- Closes the centre frame of a six-rotor drone from above and carries its electronics. 60 a year, outdoors.
- Datum: craft's axis, x right as seen from the front, y back; positions repeat in all four quadrants unless noted.
- M2.5 posts: (23, 39.8), (22.7, 65.4), (20.2, 79.6), (14.7, 82.7), (79, 23.6), (79, 17.3).
- M2.5 arm clamps: (48, 10), (79, 10); a 2 mm key must reach some from above.
- M2.5 standoffs (42, 25); 3.6 mm damper necks (31, 21).
- Radio, 5 W: M2 at (±12.75, −48) and (±12.75, −66).
- Plugs within 31 mm of the axis lift out upwards. Cables pass at (0, ±77), 14 × 10 mm. Fingers reach plugs at (0, 54), (±5.5, −38).
- Sprung jaws, 12 mm wide, rise past the plate 79 mm out on the arms at 60, 120, 240 and 300 degrees, and at (79, 39.8).
- Each of those arms lifts with 135 N, 71.5 mm out.
- Room: hexagon, 173 mm across flats.

The plate is a spring-free lid: it must hold four arm roots down at 135 N each, and pass a crowd of plugs and cables. Carbon sheet would be lighter, but the plate must also spread the radio's 5 W, which aluminium does well. I choose 7075-T6, 1.9 mm thick. Bending should stay near 120 MPa, an estimate to be tested, about a quarter of its yield strength.

One flat laser-cut blank does everything, with no bends or threads. The hexagon is 168 mm across flats, which leaves 2.5 mm to its surroundings. The middle opening is 64 mm across, so plugs reaching 31 mm out lift clear. Open notches let the jaws rise without touching the plate, with 0.4 mm beside them.

Holes for M2.5 are 2.8 mm, since 28 of them must line up with posts and clamp studs at once. The same size lets the 2 mm key through to the clamp screws below. Anodising protects it outdoors.

CAD program (CadQuery, mm):

```python
"""Upper plate."""

import math
import cadquery as cq

ARM_ANGLES = (0, 60, 120, 180, 240, 300)
FIXED, FOLDING = (0, 3), (1, 2, 4, 5)
M2_CLEAR = 2.3
M25_CLEAR = 2.7
UPPER_T = 1.9
PLATE_GAP = 18
PLATE_FLAT = 84
PLATE_CORNER = 92
PIVOT_R = 46
FOLD_ANGLE = 60
CLIP_REACH, CLIP_W, SIDE_POST = (33, 56), 12, (22, 13)
LATCH_JAW = (8.3, 11.3)
LATCH_ROOT = 13
LATCH_POSTS = (22.3, 28.6)
CLIP_JAW = (6.6, 9.5)
CLIP_ROOT = 10.5
CLIP_POSTS = (16.2, 22.5)
JAW_TIP, JAW_SHOULDER, JAW_ROOM = -5.6, (2.5, 0.8), (0.4, 1)
CLAMP_X = (48, 79)
CLAMP_BOLT = 10
UPPER_OPENING = 32
CABLE_WINDOW = (14, 10)
CABLE_WINDOW_Y = 77
FINGER_WINDOW = (24, 18)
SWEEP_WINDOW, WINDOW_CORNER = [(52, 37), (67, 37), (67, 48), (57, 54), (52, 54)], 2
PLATE_PORT_Y = 54
SUPPLY_WINDOW_TO = -43
DAMPER_AT = (31, 21)
DAMPER_HOLE = 3.6
DECK_POST = (42, 25)
RADIO_Y = -57
RADIO_PATTERN = (25.5, 18)
SIDES = (1, -1)
ORIGIN, X_AXIS, Z_AXIS = (0, 0, 0), (1, 0, 0), (0, 0, 1)


def four(x, y):
    return [(x, y), (-x, y), (-x, -y), (x, -y)]


def regular(flat, sides, rotation=0):
    """A regular polygon as thick as the plate, by the distance to its flats, with a corner on +x before it is turned."""
    diameter = 2 * flat / math.cos(math.pi / sides)
    return cq.Workplane("XY").polygon(sides, diameter).extrude(UPPER_T).rotate(ORIGIN, Z_AXIS, rotation)


def prism(points, radius):
    """A polygon as thick as the plate, its upright edges rounded."""
    return cq.Workplane("XY").polyline(points).close().extrude(UPPER_T).edges("|Z").fillet(radius)


def window(size, y, radius):
    """A rounded rectangle as thick as the plate, centred on x = 0."""
    return cq.Workplane("XY").center(0, y).rect(*size).extrude(UPPER_T).edges("|Z").fillet(radius)


ARMS = [cq.Location(ORIGIN, Z_AXIS, angle) for angle in ARM_ANGLES]
SWINGS = [
    ARMS[k] * cq.Location((PIVOT_R, 0, 0), X_AXIS, 0 if ARM_ANGLES[k] % 180 < 90 else 180) for k in FOLDING
]  # in its own frame, each arm folds towards -y
OPEN_CLIPS = [swing * cq.Location((CLIP_REACH[0], 0, 0)) for swing in SWINGS]
FOLDED_CLIPS = [
    swing * cq.Location(ORIGIN, Z_AXIS, -FOLD_ANGLE) * cq.Location((CLIP_REACH[1], 0, 0), X_AXIS, 180)
    for swing in SWINGS
]
CLAMPS = [ARMS[k] * cq.Location((x, 0, 0)) for k in FIXED for x in CLAMP_X]


def spot(place, x=0, y=0):
    """A point of a place, in the plate's frame."""
    return tuple(round(v, 3) for v in (place * cq.Location((x, y, 0))).toTuple()[0][:2])


POSTS = [spot(swing, *at) for at in ((0, 0), SIDE_POST) for swing in SWINGS]
POSTS += [
    spot(clip, 0, y)
    for clips, posts in ((OPEN_CLIPS, LATCH_POSTS), (FOLDED_CLIPS, CLIP_POSTS))
    for clip in clips
    for y in posts
]
CLAMP_BOLTS = [spot(clamp, 0, side * CLAMP_BOLT) for side in SIDES for clamp in CLAMPS]
FRAME_BOLTS = POSTS + CLAMP_BOLTS
RADIO_HOLES = four(RADIO_PATTERN[0] / 2, RADIO_PATTERN[1] / 2)
RADIO_SCREWS = [(x, RADIO_Y + y) for x, y in RADIO_HOLES]


def jaw_back(jaw, root, shoulder):
    """How far out the back of a jaw is, where it comes down between the plates at its root."""
    return root + shoulder + jaw[1] - PLATE_GAP / 2


LATCH_BACK = jaw_back(LATCH_JAW, LATCH_ROOT, JAW_SHOULDER[0])
CLIP_BACK = jaw_back(CLIP_JAW, CLIP_ROOT, JAW_SHOULDER[1])


def plate_blank():
    """A hexagon with its corners cut off, and notches in which the jaws of latches and clips can spring."""
    blank = regular(PLATE_FLAT, 6, 30).intersect(regular(PLATE_CORNER, 6))
    inner, near = -CLIP_W / 2 - JAW_ROOM[0], JAW_TIP - JAW_ROOM[1]
    for clips, back in ((OPEN_CLIPS, LATCH_BACK), (FOLDED_CLIPS, CLIP_BACK)):
        far = back + JAW_ROOM[1]
        for clip in clips:
            notch = [spot(clip, *corner) for corner in ((inner, near), (20, near), (20, far), (inner, far))]
            blank = blank.cut(prism(notch, 1))
    return blank


def make_upper_plate():
    """Takes the arms' lift, and spreads the radio's heat. The plugs of arms, radio and gimbal lift out through its middle, the harness through the window behind."""
    plate = plate_blank().cut(regular(UPPER_OPENING, 12, 15).edges("|Z").fillet(2 * WINDOW_CORNER))
    for side in SIDES:
        plate = plate.cut(window(CABLE_WINDOW, side * CABLE_WINDOW_Y, WINDOW_CORNER))
    plate = plate.cut(window(FINGER_WINDOW, PLATE_PORT_Y, 2 * WINDOW_CORNER))
    plate = plate.cut(window((FINGER_WINDOW[0], -SUPPLY_WINDOW_TO), SUPPLY_WINDOW_TO / 2, 2 * WINDOW_CORNER))
    for sx, sy in four(1, 1):
        plate = plate.cut(prism([(sx * x, sy * y) for x, y in SWEEP_WINDOW], WINDOW_CORNER))
    for d, points in (
        (M25_CLEAR + 0.1, FRAME_BOLTS + four(*DECK_POST)),
        (DAMPER_HOLE, four(*DAMPER_AT)),
        (M2_CLEAR, RADIO_SCREWS),
    ):
        plate = plate.cut(cq.Workplane("XY").pushPoints(points).circle(d / 2).extrude(UPPER_T))
    return plate


result = make_upper_plate()
```
